This part joins a drone's 25 mm carbon arm tube to the hinge on its hub, where the arm folds down by 85°; 900 are needed a year. With x outward from the pivot and z up from the tube's axis, the 4 mm pivot lies at z = -15 in a fork 22.8 mm wide, with a 0.8 mm thrust washer on each side; the hinge block's face is at x = 5, 30 mm wide and up to z = 16, its stop for the folded arm is a vertical face at x = -6 from z = -20 to -28.5, and the tube starts at x = 8. A 6 mm wide latch hook turning about z = 12 bears on an arc of 14 mm radius about x = 0.7, z = 10.7 and must be lifted as the arm comes up, three leads with connectors up to 5.2 mm across pass into the tube, and the rotor lifts with 38 N at x = 340.

Thrust turns the arm upward with 38 N x 0.34 m = 13 N m. The pivot is low, so this presses the socket's flange against the block, with about 420 N at the face's top edge, 31 mm above the pivot. The flange is therefore 8 mm thick.

Two lugs, 4.5 mm thick and 21 mm over their outer faces, leave room for the washers in the fork. The flange's top ends in a ridge: its outer side is the hook's arc, and its sloping back lifts the hook on the way up. The heel underneath is cut at an angle that lies flat on the stop at 85°.

The tube sits 29 mm deep in a slit collar with an M3 clamp screw, and a 3.1 mm cross hole at x = 22 takes a bolt that keeps it from turning or pulling out. An 11 mm hole in the 3 mm end wall passes the leads one by one, with room for a grommet. Milling from 6061 gives the true bores and faces that the hinge needs.

CAD program (build123d, mm):

```python
"""Arm socket."""

import math
from build123d import *

M3 = 3
M3_CLEAR = 3.2
LEAD_IN, PIN_LEAD_IN = 0.5, 0.3
PIVOT_Z = -15
PIVOT_D = 4
FOLD = 85
KNUCKLE = 5  # from the pivot to the flange's inner face, and to the lugs' underside
BLOCK_W = 30
BLOCK_LOW = -20
BLOCK_TOP = 16
CORNER_R = 3.3
LUGS_W = 21
LUG_T = 4.5
CLEVIS_BACK = -6
HEEL_FROM = 9
SOCKET_WIRE_Z = -4
SOCKET_GROMMET = (11, 8, 14, 1.5)
FLANGE_X, SOCKET_FLOOR, SOCKET_END = 13, 8, 37
CATCH_TOP, CATCH_BACK = 20.5, 8.5  # the flange ends in a ridge, whose sloping back lifts the hook as the arm comes up
FLANGE = [(9.2, -22.5), (BLOCK_W / 2, -12), (BLOCK_W / 2, 9), (5, CATCH_TOP)]  # half of its outline: y, z
LEDGE_Z, EAR_L = 15, 9
LATCH_Z = 12
CATCH_R = 14
CATCH_AT = 30
CATCH_RAMP = 6
TUBE_BORE = 25.1
COLLAR_D, COLLAR_FLATS, RIB_W = 29, 28, 10
ARM_RIB = (22.5, 18.7, CORNER_R)  # height, height of the screw, root radius
SLIT_W, SAW_D, SAW_Z, SAW_STOP = 1.2, 40, 30.5, 19  # the slit ends in the saw's arc
CLAMP_IN, CROSS_IN = 4.5, 14  # clamp screw from the collar's mouth; cross bolt from the tube's end
CROSS_HOLE = 3.1


def polar(r, angle, across=0):
    """The point r along a ray at that angle, and across to its left."""
    c, s = math.cos(math.radians(angle)), math.sin(math.radians(angle))
    return r * c - across * s, r * s + across * c


CATCH_CENTRE = polar(CATCH_R * math.sin(math.radians(CATCH_RAMP)), CATCH_AT - 90)


def at(x, y, z, way=(0, 0, 1)):
    """A place whose z axis points that way."""
    return Plane((x, y, z), z_dir=way).location


RIGHT = (1, 0, 0)
AFT = (0, 1, 0)


def bore(place, diameter, depth):
    """A flat-bottomed hole below that place, as a solid to take away."""
    return place * Solid.make_cylinder(diameter / 2, depth, Plane((0, 0, -depth)))


def collar_body(length, rib, relief=None):
    """A tube collar along +x from its root, with two flats, and a rib for the clamp screws toward -z, which is cut back over the relief."""
    height, _, root = rib
    with BuildPart() as collar:
        with BuildSketch(Plane.YZ) as section:
            Circle(COLLAR_D / 2)
            Rectangle(COLLAR_FLATS, 2 * COLLAR_D, mode=Mode.INTERSECT)
            Rectangle(RIB_W, height, align=(Align.CENTER, Align.MAX))
            fillet(section.vertices().group_by(Axis.Y)[1], root)
            fillet(section.vertices().group_by(Axis.Y)[0], 1)
        extrude(amount=length)
        if relief:
            with BuildSketch(Plane.XZ):
                with Locations((relief[0], -LEDGE_Z)):
                    RectangleRounded(relief[1] - relief[0], height, CORNER_R, align=(Align.MIN, Align.MAX))
            extrude(amount=COLLAR_D, both=True, mode=Mode.SUBTRACT)
    return collar.part


def collar_cuts(length, depth, rib, clamps, stop=SAW_STOP, cross=CROSS_HOLE):
    """What is cut from that collar: the tube's seat with its lead-in, the slit, and the holes of clamp screws and cross bolt."""
    with BuildPart() as cuts:
        with BuildSketch():
            r = TUBE_BORE / 2
            Polygon((length - depth, 0), (length, 0), (length, r + LEAD_IN), (length - LEAD_IN, r), (length - depth, r), align=None)
        revolve(axis=Axis.X)
        with BuildSketch(Plane.XZ):
            SlotCenterPoint((stop + length, -SAW_Z), (stop, -SAW_Z), SAW_D)
        extrude(amount=SLIT_W / 2, both=True)
        for inset in clamps:
            add([bore(at(length - inset, side * RIB_W, -rib[1], (0, side, 0)), d, RIB_W) for side, d in ((1, M3_CLEAR), (-1, M3))])
        add(bore(at(length - depth + CROSS_IN, COLLAR_D, 0, AFT), cross, 2 * COLLAR_D))
    return cuts.part


def heel_z(x):
    """Height of the socket's heel at x: folded, it lies in the plane of the hinge block's stop."""
    return PIVOT_Z + (CLEVIS_BACK - x * math.cos(math.radians(FOLD))) / math.sin(math.radians(FOLD))


length = SOCKET_END - FLANGE_X
barrel = Pos(FLANGE_X, 0, 0) * collar_body(length, ARM_RIB, (0, length - EAR_L))
cuts = Pos(FLANGE_X, 0, 0) * collar_cuts(length, SOCKET_END - SOCKET_FLOOR, ARM_RIB, [CLAMP_IN])
with BuildPart() as socket:
    add(barrel)
    with BuildSketch(Plane.YZ.offset(KNUCKLE)):
        Polygon(*FLANGE, *[(-y, z) for y, z in reversed(FLANGE)], align=None)
    extrude(amount=FLANGE_X - KNUCKLE)
    with BuildSketch(Plane.XZ):  # the face that the hook bears on, and the ridge's back
        with Locations((KNUCKLE, LEDGE_Z)):
            Rectangle(CATCH_R, CATCH_R, align=Align.MIN)
        with Locations((CATCH_CENTRE[0], LATCH_Z + CATCH_CENTRE[1])):
            Circle(CATCH_R, mode=Mode.SUBTRACT)
        Polygon((KNUCKLE, BLOCK_TOP), (CATCH_BACK, CATCH_TOP), (KNUCKLE, CATCH_TOP), align=None)
    extrude(amount=BLOCK_W, both=True, mode=Mode.SUBTRACT)
    with BuildSketch(Plane.XZ):  # the heel
        below = FLANGE[0][1] - 1
        Polygon((KNUCKLE, BLOCK_LOW), (KNUCKLE, below), (FLANGE_X, below), *[(x, heel_z(x)) for x in (FLANGE_X, HEEL_FROM)], align=None)
    extrude(amount=BLOCK_W, both=True, mode=Mode.SUBTRACT)
    with BuildSketch(Plane.XZ.offset(-LUGS_W / 2), Plane.XZ.offset(LUGS_W / 2 - LUG_T)):
        with Locations((0, PIVOT_Z)):
            Circle(KNUCKLE)
            Rectangle(KNUCKLE, 2 * KNUCKLE, align=(Align.MIN, Align.CENTER))
            with Locations((KNUCKLE - CORNER_R, KNUCKLE)):
                Rectangle(CORNER_R, CORNER_R, align=Align.MIN)
            with Locations((KNUCKLE - CORNER_R, KNUCKLE + CORNER_R)):
                Circle(CORNER_R, mode=Mode.SUBTRACT)
            Circle((PIVOT_D + 0.02) / 2, mode=Mode.SUBTRACT)
    extrude(amount=LUG_T)
    chamfer(socket.edges().filter_by(GeomType.CIRCLE).filter_by(lambda edge: edge.radius < PIVOT_D / 2 + 0.1 and edge.is_closed).sort_by(Axis.Y)[-1], PIN_LEAD_IN)
    add(cuts, mode=Mode.SUBTRACT)
    add(bore(at(FLANGE_X, 0, SOCKET_WIRE_Z, RIGHT), SOCKET_GROMMET[0], FLANGE_X), mode=Mode.SUBTRACT)

result = socket.part
```
